- A folding drone arm swings on this pin by hand, through up to 119°.
- The pin stands between two plates, 1.5 mm thick, whose inner faces are 21 mm apart. It also holds them at that distance. Each plate has a 3.2 mm hole on the pin's axis.
- Two lugs on the arm run on it, with 6.00 mm bores in line. Measured from the lower plate's inner face they fill about 0.2 to 3.3 mm and 17.7 to 20.8 mm; the space between them is open.
- Pulling the arm out of its latch loads the pin sideways with about 50 N.
- It runs dry, in damp and dust.
- A mechanic must be able to keep it from turning while fastening it.
- Yearly need: 12,000.

The pin is both bearing and spacer, so its length and diameter matter most. Turning gives both in one setting. I make it 21 mm long and 5.94 mm across, which leaves 0.06 mm in the 6 mm bores: free by hand, with little rock.

The material is aluminium 6061-T6, anodised for a hard, corrosion-resistant running face without oil. Pressure is low: 50 N over two lugs of 3.1 × 6 mm is 1.3 MPa.

Each end has an M3 thread 8 mm deep, so a screw through each plate clamps it. The wall outside the thread is still 1.47 mm. The tapping drill goes right through.

A round pin has no flats to hold, and flats would spoil the bearing. Instead a 2 mm hole crosses it at mid-height, in the open space between the lugs, and takes a key while the screws are turned. Ends are chamfered 0.3 mm.

The model, in CadQuery:

```python
"""Pivot pin."""

import cadquery as cq

BAY = 21
SPACER_THREAD = 8
M3, M3_CORE = 3, 2.5
EDGE_BREAK, THREAD_MOUTH = 0.3, 3.3
PIVOT_D, PIVOT_PLAY, TOMMY_D = 6, 0.06, 2           # a key in the pin's cross hole keeps it from turning

pin = (
    cq.Workplane("XY")
    .circle((PIVOT_D - PIVOT_PLAY) / 2)
    .extrude(BAY)
    .faces("<Z or >Z")
    .edges()
    .chamfer(EDGE_BREAK)
)

# An M3 thread in each end, the core drilled right through
pin = (
    pin.faces(">Z").workplane().hole(M3_CORE)
    .faces(">Z").workplane().hole(M3, SPACER_THREAD)
    .faces("<Z").workplane().hole(M3, SPACER_THREAD)
    .faces("<Z or >Z")
    .edges(cq.selectors.RadiusNthSelector(0))
    .chamfer((THREAD_MOUTH - M3) / 2)
)

tommy_hole = (
    cq.Workplane("XZ", origin=(0, 0, BAY / 2))
    .circle(TOMMY_D / 2)
    .extrude(PIVOT_D / 2, both=True)
)

result = pin.cut(tommy_hole)
```
